A robot shows its eyes and smile with LEDs, and needs a window in front of them. The window closes the flat front of the head.

Take the middle of the face as datum. The recess for the window is 226.6 across and 3 deep, with a ledge behind it that has a 206 bore. The outer face must end up flush with the head. A camera looks out 103 above the middle, through a 16 mm round notch in the ledge; the tip of its lens is 10 across and reaches to 0.5 behind the outer face. The LED board's front is 8.4 behind the ledge's seat.

Visitors will touch the window and may press 30 N on its middle. It must not reach the LED board, and no fixing may show. Used indoors and wiped daily; 60 a year.

The light has to pass and the face is flat, so a disc of clear acrylic sheet is enough. It is laser-cut, which also leaves a clean edge where the camera looks out.

The disc is 226 across, 0.3 smaller than the recess all round, and 3 thick, so it lies flush. It is glued to the ledge, on a ring about 10 wide. Through bare clear sheet that ring shows, which the brief forbids. So an opaque black band is printed on the back, 11 wide from the rim. It covers the ledge and the glue, and reaches 1 past the ledge's inner edge. The glue then holds on the print, so the ink has to be one that bonds to acrylic.

The lens reaches into the thickness of the window, so it gets a hole and does not look through the sheet. At 11 across the hole clears the lens by 0.5. It leaves 4.5 of acrylic to the rim.

Pressed with 30 N in the middle, a 3 mm disc on a 206 ring bows by about 2. The LED board is 8.4 away, so thicker sheet isn't needed.

The part in CadQuery (millimetres):

```python
"""Face window. It is drawn lying on its back, with the origin in the middle of its inner face: Y points up the robot's face, and Z out of it.
An opaque black band, 11 wide from the rim, is printed on the inner face. It is not drawn."""

import cadquery as cq

WINDOW_R = 113
WINDOW_T = 3
CAMERA_Z = 103

window = (
    cq.Workplane("XY")
    .circle(WINDOW_R)
    .pushPoints([(0, CAMERA_Z)])
    .circle(11 / 2)
    .extrude(WINDOW_T)
)

result = window
```
